In a spring-applied motor brake, this is the plate that moves: springs push it against a lined disc, and a magnet pulls it back 0.25 mm. The magnet's inner pole runs from 58 to 88 mm across, less eight 10 mm spring pockets on a 73 mm circle; its outer pole runs from 126 to 158. The pull must reach 1,900 N against 1,440 N of springs. The lining rubs between 90 and 128 mm. Three fixed round posts, 10 mm thick on a 140 mm circle, stop the plate from turning under half of the brake's 55 N m, with little play. The housing and the coil's leads leave 160 mm across. Make it for 6,000 brakes a year.

The plate is also the magnet's return path, so it is mild steel, and flux sets its thickness. A pull of 1,900 N on these poles takes about 3.1 mWb. All of it crosses the ring at 88 mm diameter: 3.1e-3 / (π × 0.088 × 0.0078) = 1.44 T at 7.8 mm. At 6 mm it would be near 1.9 T, where mild steel saturates and the pull drops.

At 156 mm outside and 58 inside, the plate covers the inner pole and, but for the guides and the last millimetre, the outer one, and gives the springs a flat face.

Three guides, open to the rim, are 10.1 wide for the 10 mm posts. Their round ends stop at 65 mm radius, 1 mm outside the lining, so they don't cut its track. Each takes about 27.5 / 0.07 / 3 = 130 N.

I blank the plate, mill the guides to width and grind both faces, since a 0.25 mm gap leaves no room for a bent plate.

The part in build123d (millimetres):

```python
"""Armature."""

from math import cos, radians, sin
from build123d import *

def turned_by(point, angle):
    x, y = point
    return (x * cos(radians(angle)) - y * sin(radians(angle)), x * sin(radians(angle)) + y * cos(radians(angle)))


def pattern(point, count):
    return [turned_by(point, 360 * k / count) for k in range(count)]


def on_circle(radius, count, start=0):
    return pattern(turned_by((radius, 0), start), count)


BODY_BORE = 58
ARMATURE_T = 7.8
PLATE_D = 156
SPACER_POINTS = on_circle(70, 3, 90)
SPACER_D = 10
GUIDE_PLAY = 0.1
GUIDE_W = SPACER_D + GUIDE_PLAY


def armature_outline(guide=GUIDE_W):
    with BuildSketch() as outline:
        Circle(PLATE_D / 2)
        Circle(BODY_BORE / 2, mode=Mode.SUBTRACT)
        with PolarLocations(Vector(SPACER_POINTS[0]).length + GUIDE_W, 3, 90):
            SlotCenterToCenter(2 * GUIDE_W, guide, mode=Mode.SUBTRACT)
    return outline.sketch


with BuildPart() as armature:
    extrude(armature_outline(), amount=ARMATURE_T)

result = armature.part
```
